The 400 V terminals of an oil transformer pass through its steel lid, insulated to EN 50386, 1 kV 250 A. This is the insulator above the lid.

From the lid's top: the hole is 28 mm, the lid 8 mm thick. A rubber gasket, 50 mm outside and 27 inside, lies on it and is squeezed to 2.4 mm. Below the lid a second insulator has a recess 31 mm wide and 12 mm deep for whatever comes through. A 12 mm stem runs up the middle and clamps everything with a flange nut 26 mm across. Its M12 thread ends 1.4 mm below the top of this insulator; from there down it is plain. An O-ring, 12 x 4, must seal the stem under that nut. The next terminal is 100 mm away.

Dust and damp air reach the part. 480 a year.

Porcelain stands damp, dirt and hot oil, and clamping only presses it, which it takes well. It is turned from a leather-hard blank, then glazed and fired, so every form is round.

The foot is 50 mm across and covers the gasket. A spigot of 27 mm centres the part in the hole and ends 7.6 mm below the lid, inside the lower insulator's recess. So no bare steel edge faces the stem.

Above, the body is 32.5 mm thick with one shed of 57.5 mm, which lengthens the surface path when it is wet and leaves 42.5 mm to the next terminal's shed. The top is 60 mm above the gasket.

The bore is 13 mm for the stem. At its top a recess, 18.4 mm wide and 5 deep, leaves 3.2 mm round the stem for the 4 mm O-ring: a squeeze of 20%. The nut's flange closes it.

The part in FreeCAD (millimetres):

```python
"""LV outer porcelain. z = 0 is the underside of its foot, on the squeezed gasket, 2.4 mm above the lid's top."""

import math

import FreeCAD as App
import Part
from FreeCAD import Vector

STEM_GLAND = (18.4, 5)
LV_BUSHING = {"hole": 28, "d": 50, "above": 60, "below": 30, "sheds": 1, "at": [(x, 110) for x in (-150, -50, 50, 150)]}  # EN 50386, 1 kV 250 A
Z = Vector(0, 0, 1)


def outline(points):
    """A polygon; a third number in a point rounds that corner."""
    places = [Vector(p[0], 0, p[1]) for p in points]
    corners = []
    for i, p in enumerate(points):
        corner = places[i]
        if len(p) == 2:
            corners.append([corner])
            continue
        radius = p[2]
        back = (places[i - 1] - corner).normalize()
        ahead = (places[(i + 1) % len(places)] - corner).normalize()
        half = back.getAngle(ahead) / 2
        length = radius / math.tan(half)
        middle = (back + ahead).normalize() * (radius / math.sin(half) - radius)
        corners.append([corner + back * length, corner + middle, corner + ahead * length])

    edges = []
    for i, corner in enumerate(corners):
        edges.append(Part.LineSegment(corners[i - 1][-1], corner[0]).toShape())
        if len(corner) == 3:
            edges.append(Part.Arc(*corner).toShape())
    return Part.Face(Part.Wire(edges))


def turned(profile):
    """Revolves points (r, z) about Z."""
    return outline(profile).revolve(Vector(0, 0, 0), Z, 360)


def sheds(core, tip, z0, z1, count):
    """The outside of an insulator from z0 up to z1, as points (r, z)."""
    pitch = (z1 - z0) / count
    shed = ((core, 0.15, 2), (tip, 0.3, 2), (tip, 0.55, 2), (core, 0.85, 2))
    return [(r, z0 + (k + f) * pitch, radius) for k in range(count) for r, f, radius in shed]


bushing = LV_BUSHING

r, spigot, top = bushing["d"] / 2, bushing["hole"] / 2 - 0.5, bushing["above"]
part = turned([(6.5, -18), (spigot, -18), (spigot, 0), (r, 0), (r, 12, 3), (0.65 * r, 20), *sheds(0.65 * r, 1.15 * r, 20, top - 8, bushing["sheds"]), (0.65 * r, top, 2), (6.5, top)])
part = part.cut(Part.makeCylinder(STEM_GLAND[0] / 2, STEM_GLAND[1], Vector(0, 0, top - STEM_GLAND[1])))

result = part
Part.show(result)
```
